Design the plate from which a small quadcopter's four motors hang. Take z = 0 at the motors' mounting faces and the origin midway between them.

The motors sit at (±26.5, ±26.5). Each has four M1.6 threads on an 8.5 mm circle, on the x and y lines through its axis, and takes 4 mm screws from above. Its coils start 2.1 mm below the face. The shaft ends flush with the face and must not rub. Each motor lifts 0.55 N and runs warm.

At (±18.03, 0) and (0, ±18.03), sleeves come from below: 4.4 mm collars bearing at z = -2.6, spigots 3 x 1 mm. M2 screws run on through into the tray's 6.4 mm legs, which stand on your part. The tray has two 2.4 mm pegs, 1.8 mm long, at (4.6, 18.03) and (-18.03, -4.6). A 2.4 mm pin of the guard rises to z 1.4 at (-5.16, 17.47).

A 10 mm square receiver is taped on top at (0, -9). The circuit board below needs air. We need 50 a year.

Warm motors rule out PETG, which softens near 80 °C. ASA holds to about 95 °C. The frame is printed solid with its top on the bed, so the arms bend along the layers and the bosses rise without support.

The screws set the thickness: 2.4 mm leaves 1.6 mm of thread in the motor and 0.5 mm to the coils. Strength is no issue: a 5 mm wide strut carries half of the 0.55 N about 20 mm out, which gives 1.1 MPa. The 12.4 mm pads have a 3.6 mm hole over the shaft's end.

Four 5.8 mm bosses reach down 2.6 mm to the collars, with 3.3 mm seats for the spigots. The M2 holes are 2.6 mm, since the sleeves do the locating.

One tray peg gets a round 2.7 mm seat. The other gets a 2.7 x 3.3 mm slot pointing at that seat, which absorbs the difference in shrinkage between the prints. The middle is open for air, apart from a shelf for the receiver.

CAD program (CadQuery, mm):

```python
"""Motor frame. Its underside, where the motors hang, is z = 0. The craft's nose points to -y, so its rear is +y and its right is -x."""

import math
import cadquery as cq

MOTOR_XY = 26.5  # 75 mm wheelbase
MOTOR_R = MOTOR_XY * math.sqrt(2)
STACK = 25.5  # standard 25.5 x 25.5 M2 pattern of flight boards and video units
POST_AT = STACK / math.sqrt(2)  # the flight board lies turned by 45 degrees
M16_CLEAR = 1.8
LEAD_IN = 0.3
PLAY, RELIEF = 0.3, 0.2  # across a pilot in its printed seat, and under its end
POST_H = 11.6
KEY_D = 2.4
KEY_AT = -8.7
BOARD_W = 32
BOARD_T = 1.2
GROMMET_FLANGE = 1
SLEEVE_D = 3
COLLAR_T = 0.4
SPIGOT = 1
SLEEVE_L = COLLAR_T + GROMMET_FLANGE + BOARD_T / 2  # two meet in each grommet
KEY = ((-KEY_AT - BOARD_W / 2) / math.sqrt(2), (BOARD_W / 2 - KEY_AT) / math.sqrt(2))  # in the craft's x and y
FRAME_Z, FRAME_T = 18.2, 2.4  # leaves 1.6 of an M1.6 x 4 screw in the motor, 0.5 short of its coils
PAD_D, PAD_HOLE = 12.4, 3.6
FRAME_HALF, FRAME_FLAT, NECK_W = 21, 8, 6.4
STRUT_W, BAR_W, BOSS_D = 5, 4, 5.8
SHELF_Y = -3.5  # rear edge of the receiver's shelf
FRAME_CLEAR = 2.6  # ISO 273 coarse for M2: sleeves and pegs locate the frame, the post screws only pass it
PEG_TRAVEL = 0.6  # of the tray's right peg in its slot, as the two prints shrink differently
MOTOR_PCD = 8.5
PEG_AT = 4.6
POSTS = [(POST_AT, 0), (0, POST_AT), (-POST_AT, 0), (0, -POST_AT)]
PEGS = [(PEG_AT, POST_AT), (-POST_AT, -PEG_AT)]
MOTOR_HOLES = [(MOTOR_PCD / 2, 0), (0, MOTOR_PCD / 2), (-MOTOR_PCD / 2, 0), (0, -MOTOR_PCD / 2)]


def lead_in(bore):
    """The chamfer at the mouth of a hole that runs up from z = 0."""
    return cq.Workplane("XY").circle(bore / 2 + LEAD_IN).extrude(LEAD_IN, taper=45)


def seat(pilot, depth):
    """The seat of a pilot, with its lead-in; it runs up from z = 0."""
    hole = cq.Workplane("XY").circle((pilot + PLAY) / 2).extrude(depth)
    return hole.union(lead_in(pilot + PLAY))


def slotted_seat(pilot, depth, travel):
    """A seat that leaves its pilot free along x, with its lead-in; it runs up from z = 0."""
    width = pilot + PLAY
    mouth_w = width + 2 * LEAD_IN
    slot = cq.Workplane("XY").slot2D(travel + width, width).extrude(depth)
    mouth = cq.Workplane("XY").slot2D(travel + mouth_w, mouth_w).extrude(LEAD_IN, taper=45)
    return slot.union(mouth)


neck = (MOTOR_R - PAD_D / 2 + 1) / math.sqrt(2)
near, far = neck - NECK_W / math.sqrt(8), neck + NECK_W / math.sqrt(8)
boss_h = FRAME_Z - POST_H - 2 * SLEEVE_L
rear_peg, right_peg = (cq.Vector(x, y, FRAME_T) for x, y in PEGS)

side = (  # one hollow side, from pad to pad
    cq.Workplane("XY")
    .moveTo(0, FRAME_HALF)
    .lineTo(FRAME_FLAT, FRAME_HALF)
    .tangentArcPoint((near, far), relative=False)
    .lineTo(MOTOR_XY, MOTOR_XY)
    .lineTo(0, 0)
    .close()
    .extrude(FRAME_T)
    .mirror("YZ", union=True)
)

# between two struts and the diamond
corner, foot = FRAME_HALF - STRUT_W, (STACK + BAR_W) / math.sqrt(2) - FRAME_HALF + STRUT_W
window = (
    cq.Workplane("XY")
    .polyline([(corner, corner), (foot, corner), (corner, foot)])
    .close()
    .extrude(FRAME_T)
    .edges("|Z")
    .fillet(1)
)

# air to the flight board
tip = (STACK - BAR_W) / math.sqrt(2)
vent = (
    cq.Workplane("XY")
    .polyline([(tip + SHELF_Y, SHELF_Y), (tip, 0), (0, tip), (-tip, 0), (-tip - SHELF_Y, SHELF_Y)])
    .close()
    .extrude(FRAME_T)
    .edges("|Z and (not <Y)")
    .fillet(4)
    .edges("|Z and <Y")
    .fillet(1.5)
)

motors = [(x, y) for x in (-MOTOR_XY, MOTOR_XY) for y in (-MOTOR_XY, MOTOR_XY)]
frame = cq.Workplane("XY").pushPoints(motors).circle(PAD_D / 2).extrude(FRAME_T)
for i in range(4):
    frame = frame.union(side.rotate((0, 0, 0), (0, 0, 1), 90 * i))
for i in range(4):
    frame = frame.cut(window.rotate((0, 0, 0), (0, 0, 1), 90 * i))
frame = (
    frame.cut(vent)
    .pushPoints(motors)
    .circle(PAD_HOLE / 2)
    .cutBlind(FRAME_T)
    .pushPoints([(x + dx, y + dy) for x, y in motors for dx, dy in MOTOR_HOLES])
    .circle(M16_CLEAR / 2)
    .cutBlind(FRAME_T)
    .pushPoints(POSTS)
    .circle(BOSS_D / 2)
    .extrude(-boss_h)
    .pushPoints(POSTS)
    .circle(FRAME_CLEAR / 2)
    .cutBlind(2 * FRAME_T, both=True)
)
for x, y in POSTS:  # for the sleeves of the flight board
    frame = frame.cut(seat(SLEEVE_D, SPIGOT + RELIEF).translate((x, y, -boss_h)))

# a round seat places the tray
frame = frame.cut(seat(KEY_D, FRAME_T).rotate((0, 0, 0), (1, 0, 0), 180).translate(rear_peg))
# a slot that points at that seat keeps it from turning
slot_plane = cq.Plane(origin=right_peg, xDir=rear_peg - right_peg, normal=(0, 0, -1))
frame = frame.cut(slotted_seat(KEY_D, FRAME_T, PEG_TRAVEL).val().moved(cq.Location(slot_plane)))
frame = frame.cut(seat(KEY_D, FRAME_T).translate((*KEY, 0)))

result = frame
```
